A small circuit board reads the angle of a prosthetic ankle from the outside of its metal frame, where trouser cloth and knocks reach it. It needs a cover that also holds it down. With the ankle axis as origin, x forward and z up, the board is 1.6 mm thick and its edge wraps four circles: radius 10 mm at the origin, 4 mm at (19, 0), where a lead is soldered, and 2.8 mm at (−15.5, −4) and (13.5, 8.5). The last two have 2.4 mm holes over M2 threads in the frame, which are 7.4 mm deep. Below the axis the board's edge cuts the 10 mm circle off: it runs straight from the rear screw's circle to the lead's, 5.5 mm under the axis. Behind the board the frame has a 19.5 mm opening round the axis, for the ankle bearing, in a recess 0.5 mm deep that wraps circles of radius 10.3 mm at the origin and 4.3 mm at (19, 0). The lead goes on through the frame in a slot with its middle at (19, 0), 10.7 mm long in x and 6.2 mm high, with corners of 2.6 mm radius; the bush in it ends 2 mm below the frame's face. The board's flat components stand on its outer face. The cover should project as little as possible beside the foot. Sweat and splashes occur, and 50 are needed a year.

The outline is irregular, the walls are thin and the number is small, so the cap is sintered from PA12. It follows the board's edge with 0.25 mm of play and a wall of 1.15 mm, and reaches down to the frame, so a knock from the side goes into metal instead of the board. Below the axis it leaves the board's edge: a cap that followed it there would pass only 6.9 mm under the axis, so some 22 mm of the wall would hang over the frame's recess, and up to 2.8 mm of the bearing's opening would stay uncovered and let splashes and grit in behind the board. The cap therefore wraps the 10 mm circle on the lower side too, between the rear screw and the lead, with the same play and wall: 10.25 mm inside and 11.4 mm outside. The wall stands on metal there and closes the opening, and the board stays as it is. In front the lead's slot ends 5.35 mm ahead of the lead's middle. With a wall of 1.15 mm the cap would end at 5.4 mm, so some 8 mm of the wall would lie over the slot, and a shift of 0.25 mm, which the screw holes allow, would open a slit. Round the lead the cap's outside therefore has a radius of 6.5 mm, with the inside at 4.25 mm; 1.1 mm of the wall stands on metal.

Over the board there is 1.4 mm of room for the components, then a 1.6 mm roof. The whole cap stands 4.6 mm off the frame, and the two screw heads 2 mm more. Its outer edge is rounded by 1.2 mm so that cloth slides over it.

Two 5 mm bosses fill the gap round the screw holes. One pair of M2 × 8 screws thus clamps cap and board together, and the roof does not bend as they are tightened. Through 3 mm of cap and 1.6 mm of board, 3.4 mm of thread remains in the frame, enough for a part that carries no load. The 2.5 mm holes let the cap settle round the board.

CAD program (build123d, mm):

```python
"""Encoder cap, on the foot's left side. The origin is on the ankle axis, at the board's outer face; x runs forward, y up and z into the frame, whose face is at z = 1.6."""

import math
from build123d import *

ENCODER_BOARD, ENCODER_SCREWS = (20, 1.6), [(-15.5, -4), (13.5, 8.5)]
# Corners (x, y, radius), rounded about the rear screw, the axis, the lead, the front screw and the axis again.
# Below the axis the wall stands outside the bearing's opening, and round the lead it reaches past the frame's slot.
CAP_OUTSIDE = [(-24.54, -6.33, 4.2), (0.27, -11.73, 11.4), (31.8, -3.31, 6.5), (15.03, 12.86, 4.2), (-4.74, 11.01, 11.4)]
CAP_INSIDE = [(-22.07, -5.69, 3.05), (0.57, -10.61, 10.25), (26.24, -2.07, 4.25), (14.82, 11.69, 3.05), (-4.26, 9.9, 10.25)]
LOW = (Align.CENTER, Align.CENTER, Align.MIN)


def level(z):
    return Plane.XY.offset(z)


def outline(corners, plane=Plane.XY):
    """A face through corners (u, v) or (u, v, radius)."""
    marks = []
    for k, corner in enumerate(corners):
        here, radius = Vector(*corner[:2]), corner[2] if len(corner) > 2 else 0
        back, on = ((Vector(*corners[i % len(corners)][:2]) - here).normalized() for i in (k - 1, k + 1))
        half = math.radians(back.get_angle(on)) / 2
        crown = here + (back + on).normalized() * (radius / math.sin(half) - radius) if radius else None
        marks.append((here + back * (radius / math.tan(half)), crown, here + on * (radius / math.tan(half))))
    edges = []
    for (start, crown, end), following in zip(marks, marks[1:] + marks[:1]):
        if crown is not None:
            edges.append(Edge.make_three_point_arc(start, crown, end))
        if (following[0] - end).length > 1e-5:
            edges.append(Edge.make_line(end, following[0]))
    face = Face(Wire(edges))
    return plane * (face if face.normal_at().Z > 0 else -face)


def rod(start, way, d, length, mode=Mode.ADD):
    with Locations(Plane(start, z_dir=way)):
        Cylinder(d / 2, length, align=LOW, mode=mode)


def hole(start, way, d, depth, point=False, lead_in=0.0):
    """A hole from start, flat or ending in a 140 degree drill point."""
    mouth = [(d / 2 + lead_in, 0), (d / 2, lead_in)] if lead_in else [(d / 2, 0)]
    section = [(0, 0), *mouth, (d / 2, depth), (0, depth + point * d / 2 * math.tan(math.radians(20)))]
    revolve(Plane(start, z_dir=way) * outline(section, Plane.XZ), Axis(start, way), mode=Mode.SUBTRACT)


with BuildPart() as cap:
    extrude(outline(CAP_OUTSIDE, level(-3)), 3 + ENCODER_BOARD[1])
    fillet(cap.faces().sort_by(Axis.Z)[0].edges(), 1.2)
    extrude(outline(CAP_INSIDE, level(-1.4)), 3, mode=Mode.SUBTRACT)
    for u, v in ENCODER_SCREWS:
        rod((u, v, -1.4), (0, 0, 1), 5, 1.4)
        hole((u, v, 0), (0, 0, -1), 2.5, 3)

result = cap.part
```
